- Holds five loose leads where they leave the hollow shaft of a robot joint. The joint turns up to 360° each way, and the twist must end here and not at the next plug.
- Datum: the shaft's axis and the flat face of its flange, heights counted away from the shaft.
- The leads leave through a sleeve of 7.2 bore and 7.8 outside, which stands 1 proud of the face. Side by side they are 6.1 wide.
- They are held by a cable tie 2.5 wide.
- Two of the flange's M3 screws are free to use, on Ø54, 11.25° to either side of the x axis.
- Room: inside Ø78.
- The insulation must not be cut in five years of twisting.
- 1,200 a year.

The leads should run straight out of the sleeve, so the holding face stands 3.6 from the axis, in line with the sleeve's bore. A tongue bent up from a flat foot puts it there.

The tongue is 6.5 wide, so the five leads lie flat side by side. It is 14 high. The tie sits at 9.5 to 12, under a head 10 wide that keeps it from slipping off.

The foot widens from the tongue to about 17.5 at the two screws, and two screws keep it from turning. The bend has an inner radius of 1.5 and passes outside the sleeve.

304 sheet of 1.21 is stiff enough for the small force of twisted leads and needs no coating. The blank is laser-cut and bent once on the brake. Tumbling takes off the burrs that would cut the insulation.

CAD program (OpenSCAD, mm):

```openscad
// Large lead anchor. The bus is tied to its tongue where it leaves the hollow shaft, so that the twist ends there and not at the next plug.

$fn = 96;
eps = 0.01;

output_pcd = 54;
output_screws = 16;
ANCHOR_THICK = 1.21;
ANCHOR_BEND = 1.5;
ANCHOR_AT = 3.6;
ANCHOR_WAIST = 6.5;
ANCHOR_HEAD = 10;
ANCHOR_HIGH = 14;
ANCHOR_EDGE = 3.5;
TIE_AT = 9.5;
TIE_WIDTH = 2.5;

outside = ANCHOR_THICK + ANCHOR_BEND;

function polar(r, angle) = r * [cos(angle), sin(angle)];

anchor_screws = [for (side = [1, -1]) polar(output_pcd / 2, side * 180 / output_screws)];

// From the bend to two of the flange's screws.
module anchor_foot() {
    root = ANCHOR_AT + outside;
    x = anchor_screws[0][0];
    y = anchor_screws[0][1];
    round_r = ANCHOR_EDGE - 0.5;
    half = [
        [root - 2 * round_r, ANCHOR_WAIST / 2],
        [root + 2, ANCHOR_WAIST / 2],
        [x - ANCHOR_EDGE, y + ANCHOR_EDGE],
        [x + ANCHOR_EDGE, y + ANCHOR_EDGE]
    ];
    difference() {
        intersection() {
            offset(r = round_r) offset(delta = -round_r)
                polygon(concat([for (p = half) [p[0], -p[1]]], [for (i = [3:-1:0]) half[i]]));
            // the waist ends square at the bend
            translate([root, -output_pcd / 2]) square(output_pcd);
        }
        for (p = anchor_screws) translate(p) circle(1.7);
    }
}

// A quarter turn about the origin, from the tongue down to the foot.
module anchor_bend() {
    polygon(concat(
        [[-outside, eps]],
        [for (a = [180:3:270]) polar(outside, a)],
        [[eps, -outside], [eps, -ANCHOR_BEND]],
        [for (a = [270:-3:180]) polar(ANCHOR_BEND, a)],
        [[-ANCHOR_BEND, eps]]
    ));
}

// Along x from the bend; its head keeps the tie on.
module anchor_tongue() {
    length = ANCHOR_HIGH - outside;
    head = ANCHOR_HIGH - TIE_AT - TIE_WIDTH;
    translate([0, -ANCHOR_WAIST / 2]) square([length, ANCHOR_WAIST]);
    translate([length - head, -ANCHOR_HEAD / 2])
        offset(r = 0.6) offset(delta = -0.6) square([head, ANCHOR_HEAD]);
}

union() {
    linear_extrude(ANCHOR_THICK) anchor_foot();
    translate([ANCHOR_AT + outside, 0, outside]) rotate([90, 0, 0])
        linear_extrude(ANCHOR_WAIST, center = true) anchor_bend();
    translate([ANCHOR_AT + ANCHOR_THICK, 0, outside]) rotate([0, -90, 0])
        linear_extrude(ANCHOR_THICK) anchor_tongue();
}
```
